- Backbone of a drone's boom: carries two lift motors and the tail, and hangs from the wing.
- Datum: the front motor's axis; distances run aft.
- Motor seats stand on its top face at 0 and 1,590, each with four M5 bolts on 24 (across) x 34 (along), into blocks bonded inside.
- The wing's saddle plates grip its flanks with M5 bolts at 760 and 985, in 8 mm spacer sleeves that cross it at mid-height.
- The tail's plug, 29.2 wide and 39.2 high, slides in from the rear in guide bushes centred at 1,940, 1,995 and 2,050. M5 screws lock it from both sides at 1,995. The boom ends at 2,055.
- Cables run along both flanks, so the backbone may be at most 50 wide and 60 high.
- Each motor lifts 319 N in hover and 514 N at peak.
- 120 a year.

Bending at the saddle rules: 514 N at 760 mm is 391 N m. A 40 x 50 mm box with 1.4 mm walls has a section modulus of 3.6 cm³, so it sees 108 MPa, well inside what 6061-T6 bears. A box also gives flat faces for the motor seats and saddle plates, which a round tube would not, and its 37.2 x 47.2 mm inside leaves 4 mm round the tail's plug for the bushes.

It is sawn from stock section to 2,081 mm, from 26 mm ahead of the front motor to the boom's end, then drilled. It weighs about 1.4 kg.

The saddle holes, 8.2 mm for the sleeves, lie at mid-height in the side walls, where bending stress is near zero. The eight motor holes, 5.5 mm, are in the top wall only, out at the motors where the moment is small. Two more 5.5 mm holes take the tail's lock screws.

CAD program (CadQuery, mm):

```python
"""Boom tube. It runs aft along y from its front end, 26 mm ahead of the front motor's axis, with z up.

The places in the constants are the drone's own: there the front motor's axis is at y = -800.
"""

import cadquery as cq

ROTOR_Y = (-800, 790)
BOOM_END = 1255
BOOM_TUBE = (40, 50, 1.4)
BOOM_TUBE_FRONT = -826
TAIL_LOCK_Y = 1195
SADDLE_BOLTS = (-40, 185)
CRUSH_TUBE = 8
SEAT_BOLTS = (24, 34)


def grid(width, depth):
    return [(s * width / 2, t * depth / 2) for s in (-1, 1) for t in (-1, 1)]


wide, high, wall = BOOM_TUBE
length = BOOM_END - BOOM_TUBE_FRONT

# Along y from 0.
tube = (
    cq.Workplane("XZ", origin=(0, length, 0))
    .rect(wide, high)
    .rect(wide - 2 * wall, high - 2 * wall)
    .extrude(length)
)

# Motor seat bolts, through the top wall only
seat_holes = (
    cq.Workplane("XY")
    .pushPoints([(x, y + dy - BOOM_TUBE_FRONT) for y in ROTOR_Y for x, dy in grid(*SEAT_BOLTS)])
    .circle(5.5 / 2)
    .extrude(high)
)

# Saddle bolts' crush tubes and the tail lock, through both side walls
saddle_holes = (
    cq.Workplane("YZ")
    .pushPoints([(y - BOOM_TUBE_FRONT, 0) for y in SADDLE_BOLTS])
    .circle((CRUSH_TUBE + 0.2) / 2)
    .extrude(wide, both=True)
)
tail_lock_hole = (
    cq.Workplane("YZ")
    .center(TAIL_LOCK_Y - BOOM_TUBE_FRONT, 0)
    .circle(5.5 / 2)
    .extrude(wide, both=True)
)

result = tube.cut(seat_holes).cut(saddle_holes).cut(tail_lock_hole)
```
